- Carries the piston of an air damper in a prosthetic knee and passes the push of a return spring.
- Datum: the cross pin at its top; z up along the rod.
- Top: a link 5 mm thick, with an eye of radius 5.5, on a 5 x 12 pin. It pulls 23 degrees off the axis.
- Bronze plug with two O-rings for a 12 mm rod, z -36 to -49.
- Piston: 8 mm high, 9 mm bore, top face at z -50.
- Bronze guide with one O-ring for an 8 mm rod, z -91 to -100. The spring's seat meets the rod's end at z -106.
- Stroke 29 mm down in a deep knee bend, about 22 mm of it at every step. Air force up to 1.2 kN along the rod.
- Plug and seals can only go on from the lower end.
- Quantity: 200 a year.

The slanting link turns 1.2 kN of pull into 0.5 kN sideways, 36 mm above the plug. That is 18 N·m, or about 108 MPa in a 12 mm rod. At 8 mm it would be 360, beyond the yield of 303 stainless. Below the piston 8 mm is enough and leaves more area for the air.

The rod is turned, ground and chromed for its seals: 11.95 and 7.95, so both ends run free in the bronze. Every step gets smaller toward the tail, because plug and O-rings enter there. A slim cone above the piston's shoulder spreads the O-rings without cutting them.

The piston's seat is 9.05, an interference of 0.05 that needs no nut. Air pulls hardest against the shoulder's open side, so the press fit has to hold it. A slot 5.2 wide takes the link, and the pin's hole is reamed 0.03 under size.

CAD program (CadQuery, mm):

```python
"""Piston rod."""

import cadquery as cq

G = (0, -65)
ROD_BUSH = (5, 7, 5)
PIN_PRESS = 0.03
ROD_PIN = (ROD_BUSH[0], 12)
ROD_D, ROD_SEAT_D, TAIL_ROD_D, ROD_TOP, ROD_END, ROD_SLOT, RUN = 12, 9, 8, 5.5, -171, (5.2, 6.5), 0.05
PISTON_TOP = -115
PISTON_H = 8
PISTON_PRESS = 0.05  # this fit alone holds the piston against the air that brakes extension
ROD_HOLE = ROD_PIN[0] - PIN_PRESS  # reamed

# The plug and its seals go on from the tail, over a cone, before the piston is pressed on
r, seat, tail = (ROD_D - RUN) / 2, (ROD_SEAT_D + PISTON_PRESS) / 2, (TAIL_ROD_D - RUN) / 2
shoulder, end = PISTON_TOP - G[1], ROD_END - G[1]
rod = (
    cq.Workplane("XZ")
    .polyline([
        (0, ROD_TOP), (r - 2, ROD_TOP), (r, ROD_TOP - 2),
        (r, shoulder + 1.3), (r - 0.45, shoulder), (seat, shoulder),
        (seat, shoulder - PISTON_H + 0.5), (tail, shoulder - PISTON_H),
        (tail, end + 0.8), (tail - 0.5, end), (0, end),
    ])
    .close()
    .revolve(360, (0, 0, 0), (0, 1, 0))
    .cut(cq.Workplane("XY").box(2 * ROD_D, ROD_SLOT[0], 2 * ROD_SLOT[1]))
    .cut(cq.Workplane("XZ").circle(ROD_HOLE / 2).extrude(ROD_D, both=True))
)

result = rod
```
